This front half of a hand-held hardness tester's housing keeps metal dust off electronics at 0 to 40 °C; 3,000 a year. In mm, x rearward from the USB socket's middle, y and z (outward) from the barrel's axis, it meets the 32-wide rear half at z 0 (four inner tabs, a tongue that fills the socket's notch up to z 4.4, 1.7 screws at (-15.3,±8.5) and (16.3,±8)); the 9.9 barrel, 9.5 round its 8.6 groove 1.85 wide at x -15.3, and 1.5 keyways there and at x 16.3, floors at z 3.85 and 4.35; a 12 collar at x -19; a 14.2 bobbin at x -11.1; a board at z 8.2, screwed at (±9,-10.7); 24.7×16.6 glass at y 5, z 11; a 24.4×13.4×0.75 pane at y 6.2; 4.4 keys with 0.5 webs 6.4 wide at (±9,-4.7) and (±3,-6.4); 0.15 film; and the socket's 8.2 opening in the +y flank, z 4.4 to 7.7. The groove brings 50 N along x.

With the parting through the barrel's axis, the shell pulls straight out of its mould along z. I mould it in ABS with 1.5 mm walls and draft. The socket's notch runs out through the parting, so it needs no slide.

A rib in the barrel's groove takes the 50 N on about 5.7 mm², which is 9 MPa. The saddles are 0.1 mm smaller in diameter than the barrel and squeeze out its play; lugs 1.4 mm wide in the keyways stop it turning.

The face lies at z 12.5, so its inside, at z 11, backs the glass. Ledges at z 8.2 carry the board. Outside, a 0.15 mm recess takes the film, and deeper rebates take pane and key webs, which the film shuts in. The window is 23 x 12 mm, smaller than the pane, which leaves a ledge to bond it on.

The flanks slope from y ±16 to ±14.8. Five vee grooves on each give grip and follow the slope, so they release too.

The model, in CadQuery:

```python
"""Front shell."""

import math
import cadquery as cq

NOSE_L = 56.7
BALL_OUT = 1.8
SPIGOT_D = 12
TUBE_D = 9.9
TUBE_GROOVE_D = 8.6
KEYWAY_W = 1.5
BODY_L = 20.3
MAGNET_L = 5
PLUG_L = 4
BOBBIN_D = 14.2
HOUSING_Z, HALF_DEPTH, WALL, CORNER_R, DRAFT = 82.5, 12.5, 1.5, 2.5, 1
HALF_WIDTH, FACE_HALF = 16, 14.8
PARTING = [(-16, HALF_WIDTH), (-17.7, 10), (-17.7, -10.3), (-13, -HALF_WIDTH),
           (15.6, -HALF_WIDTH), (21, -5.6), (21, 5.6), (17.8, HALF_WIDTH)]
FACE = [(-15.5, FACE_HALF), (-15.3, 7), (-14.5, -7), (-13.7, -FACE_HALF),
        (13.7, -FACE_HALF), (14.6, -5), (15.2, 5), (15.5, FACE_HALF)]
SNOUT_X, SNOUT_R, FLARE_X, FLARE_R, FLARE_END = -20.8, 10.5, -18.5, 11.9, -14.5
RIM, OVERLAY_T, FILM_PLAY = 0.9, 0.15, 0.2
GRIPS, GRIP_PITCH = 5, 5.9
WINDOW, WINDOW_Y, WINDOW_R = (23, 12), 6.2, 0.8
PANE_T, PANE_LAP = 0.75, 0.7
KEYS = [(-9, -4.7), (-3, -6.4), (3, -6.4), (9, -4.7)]
KEY_W = 4.4
KEY_R = 0.8
KEY_SPAN, MAT_W, MAT_T = 5.2, 6.4, 0.5  # the opening under each key, and the web round it
PORT_W, PORT_Z = 8.2, (4.4, 7.7)  # USB micro-B socket
BOSSES, BOSS_D, PILOT_D, PILOT_L = [(-15.3, 8.5), (-15.3, -8.5), (16.3, 8), (16.3, -8)], 3.6, 1.35, (5, 7)
RIB_X, RIB_T, SADDLE_T, SQUEEZE = BOSSES[0][0], 1.1, 1.5, 0.1
LUGS, LUG_PLAY = [(RIB_X, 3, 3.85), (16.3, 5.4, 4.35)], 0.05  # place, length, and the keyway's floor from the axis
POSTS, POST_D, POST_PILOT, BOARD_SCREW = [(-9, -10.7), (9, -10.7)], 3.2, 1.1, (1.4, 3.5)
LEDGES = (1, 12)
BOARD_Z = 7.4
BOARD_T = 0.8
GLASS = (24.7, 16.6, 1.4)
GLASS_Y = 5
GLASS_PLAY = 0.25
GLASS_STOP = 0.5
BODY_Z = BALL_OUT + NOSE_L
PLUG_Z, POCKET_L = BODY_Z + BODY_L, PLUG_L + MAGNET_L + 0.2
MAGNET_Z = PLUG_Z - POCKET_L
COIL_Z = MAGNET_Z + BALL_OUT  # level with the magnet's front pole as the ball strikes
CEILING, BOARD_FACE, OVERLAY_Z = HALF_DEPTH - WALL, BOARD_Z + BOARD_T, HALF_DEPTH - OVERLAY_T


def outline(z, inset=0, blend=1):
    """The housing's plan at height z, from the parting's shape (blend 0) to the face's (1)."""
    points = [cq.Vector(px * (1 - blend) + fx * blend, py * (1 - blend) + fy * blend, z)
              for (px, py), (fx, fy) in zip(PARTING, FACE)]
    plan = cq.Wire.makePolygon(points, close=True)
    if inset:
        plan = plan.offset2D(-inset, "intersection")[0]
    return plan.fillet2D(CORNER_R - inset, plan.Vertices())


def hull(inset, side):
    """The solid front (side 1) or rear (-1) half of the housing, inset from its skin."""
    end, r, flare = SNOUT_X + inset, SNOUT_R - inset, FLARE_R - inset
    body = cq.Solid.makeLoft(
        [outline(u * (HALF_DEPTH - inset), inset, (u + 3 * u**3) / 4) for u in (0, 0.25, 0.5, 0.75, 1)])
    arc = cq.Edge.makeTangentArc(
        cq.Vector(FLARE_X + inset / 2, r, 0), cq.Vector(1, 0.08, 0), cq.Vector(FLARE_END, flare, 0))
    snout = (
        cq.Workplane("XY")
        .polyline([(FLARE_END, flare), (FLARE_END + 3, flare - 1), (FLARE_END + 3, 0), (end - 0.4, 0),
                   (end + 0.4, r - 0.1), (FLARE_X + inset / 2, r)])
        .threePointArc(arc.positionAt(0.5), (FLARE_END, flare))
        .close()
        .val()
    )
    if not inset:
        snout = snout.fillet2D(RIM, [sorted(snout.Vertices(), key=lambda v: v.X)[1]])
    nose = cq.Workplane(obj=snout).toPending().revolve(180, (0, 0, 0), (1, 0, 0))
    half = cq.Workplane(obj=body).union(nose)
    return half if side > 0 else half.mirror("XY")


def spread(height, draft=DRAFT):
    """What the draft adds to a width over a height."""
    return 2 * abs(height) * math.tan(math.radians(draft))


def boss(places, d, z0, z1):
    """Round bosses, or holes, that widen by the draft from z0 to z1."""
    height = z1 - z0
    cone = cq.Solid.makeCone(d / 2, (d + spread(height)) / 2, abs(height), cq.Vector(0, 0, 0), cq.Vector(0, 0, height))
    return cq.Workplane("XY", origin=(0, 0, z0)).pushPoints(places).eachpoint(lambda loc: cone.moved(loc), True)


def block(width, depth, x, y, z0, z1, draft=DRAFT):
    """A rectangular block that widens by the draft from z0 to z1."""
    more = spread(z1 - z0, draft)
    return (
        cq.Workplane("XY", origin=(x, y, z0))
        .rect(width, depth)
        .workplane(offset=z1 - z0)
        .rect(width + more, depth + more)
        .loft()
    )


def saddle_rib(side):
    return block(SADDLE_T, 2 * BOSSES[0][1], RIB_X, 0, 0, side * HALF_DEPTH, DRAFT * 0.6)


def lugs(side):
    """They stand in the guide tube's keyways and keep the housing from turning."""
    keys = cq.Workplane("XY")
    width, more = KEYWAY_W - 2 * LUG_PLAY, spread(HALF_DEPTH, DRAFT * 0.6)
    for x, length, floor in LUGS:
        keys = keys.union(
            cq.Workplane("XY", origin=(x, 0, side * (floor + LUG_PLAY)))
            .slot2D(length, width)
            .workplane(offset=side * HALF_DEPTH)
            .slot2D(length + more, width + more)
            .loft()
        )
    return keys.intersect(hull(WALL / 3, side))


def probe_seats():
    """Saddles that squeeze the guide tube, and room round collar and bobbin."""
    seats = cq.Workplane("XY")
    for d, x in ((TUBE_GROOVE_D - SQUEEZE, RIB_X), (TUBE_D - SQUEEZE, PARTING[5][0] - 1), (SPIGOT_D + 0.4, SNOUT_X + 1),
                 (BOBBIN_D + 0.6, COIL_Z - HOUSING_Z - 0.5)):
        seats = seats.union(cq.Workplane("YZ", origin=(x - 1.5 * WALL, 0, 0)).circle(d / 2).extrude(3 * WALL))
    return seats


def flank_notch(width, x, y, floor):
    """An opening in a flank, from its floor out through the parting."""
    return block(width, 3 * WALL, x, y, floor, -0.5 * floor)


def port_notch():
    return flank_notch(PORT_W, 0, HALF_WIDTH, PORT_Z[1])


def grip_grooves(side):
    """Vee grooves across both flanks."""
    grooves = []
    for s in (-1, 1):
        vees = (
            cq.Workplane("XY", origin=(0, s * (HALF_WIDTH + 0.6), 0))
            .rarray(GRIP_PITCH, 1, GRIPS, 1)
            .polygon(4, math.sqrt(2))
        )
        slope = cq.Vector(0, s * (FACE_HALF - HALF_WIDTH - 0.2), side * HALF_DEPTH).normalized() * HALF_WIDTH
        grooves += [cq.Solid.extrudeLinear(vee, [], slope) for vee in vees.vals()]
    return cq.Workplane("XY").newObject(grooves)


def rounded(width, height, r):
    return cq.Sketch().rect(width, height).vertices().fillet(r)


def recess(width, height, r, z):
    """A rounded recess from z out through the face."""
    return cq.Workplane("XY", origin=(0, 0, z)).placeSketch(rounded(width, height, r)).extrude(WALL)


def opening(width, height, r):
    """A rounded opening through the face that narrows inwards by the draft."""
    less = spread(2 * WALL)
    inner = rounded(width - less, height - less, r - less / 2)
    return (
        cq.Workplane("XY", origin=(0, 0, HALF_DEPTH))
        .placeSketch(rounded(width, height, r), inner.moved(cq.Location(cq.Vector(0, 0, -2 * WALL))))
        .loft()
    )


def key_square(width):
    """Width, height and corner radius of a square round a key."""
    return width, width, KEY_R + (width - KEY_W) / 2


inside = (
    saddle_rib(1)
    .union(boss(BOSSES, BOSS_D, 0, HALF_DEPTH))
    .union(boss(POSTS, POST_D, BOARD_FACE, HALF_DEPTH))
)
# ledges centre the display and carry the board
ledges = [(GLASS_PLAY, y) for y in LEDGES] + [(-GLASS_STOP, GLASS_Y - (GLASS[1] + RIB_T) / 2 - GLASS_PLAY)]
for s in (-1, 1):
    for gap, y in ledges:
        inside = inside.union(
            block(4 * WALL, RIB_T, s * (GLASS[0] / 2 + gap + 2 * WALL), y, BOARD_FACE, HALF_DEPTH))
inside = inside.intersect(hull(WALL / 2, 1))

shell = (
    hull(0, 1)
    .cut(hull(WALL, 1))
    # the sloping wall stands back from the display's edge
    .cut(block(GLASS[0] + 2 * GLASS_PLAY, 3 * GLASS_PLAY, 0, GLASS_Y + GLASS[1] / 2, CEILING, BOARD_FACE))
    .union(inside)
    .cut(probe_seats())
    .union(lugs(1))
    .cut(grip_grooves(1))
    .cut(boss(BOSSES[:2], PILOT_D - 0.1, PILOT_L[0], 0))
    .cut(boss(BOSSES[2:], PILOT_D - 0.2, PILOT_L[1], 0))
    .cut(boss(POSTS, POST_PILOT - 0.05, BOARD_Z + BOARD_SCREW[1] + 0.5, BOARD_FACE))
    .cut(cq.Workplane(obj=outline(OVERLAY_Z, RIM - FILM_PLAY)).toPending().extrude(WALL))
)

pane = [side + 2 * (PANE_LAP + FILM_PLAY / 2) for side in WINDOW]
shell = shell.cut(recess(*pane, WINDOW_R + PANE_LAP, OVERLAY_Z - PANE_T).translate((0, WINDOW_Y, 0)))
shell = shell.cut(opening(*WINDOW, WINDOW_R).translate((0, WINDOW_Y, 0)))
for x, y in KEYS:
    shell = shell.cut(recess(*key_square(MAT_W + FILM_PLAY), OVERLAY_Z - MAT_T).translate((x, y, 0)))
    shell = shell.cut(opening(*key_square(KEY_SPAN)).translate((x, y, 0)))
shell = shell.cut(port_notch())

result = shell
```
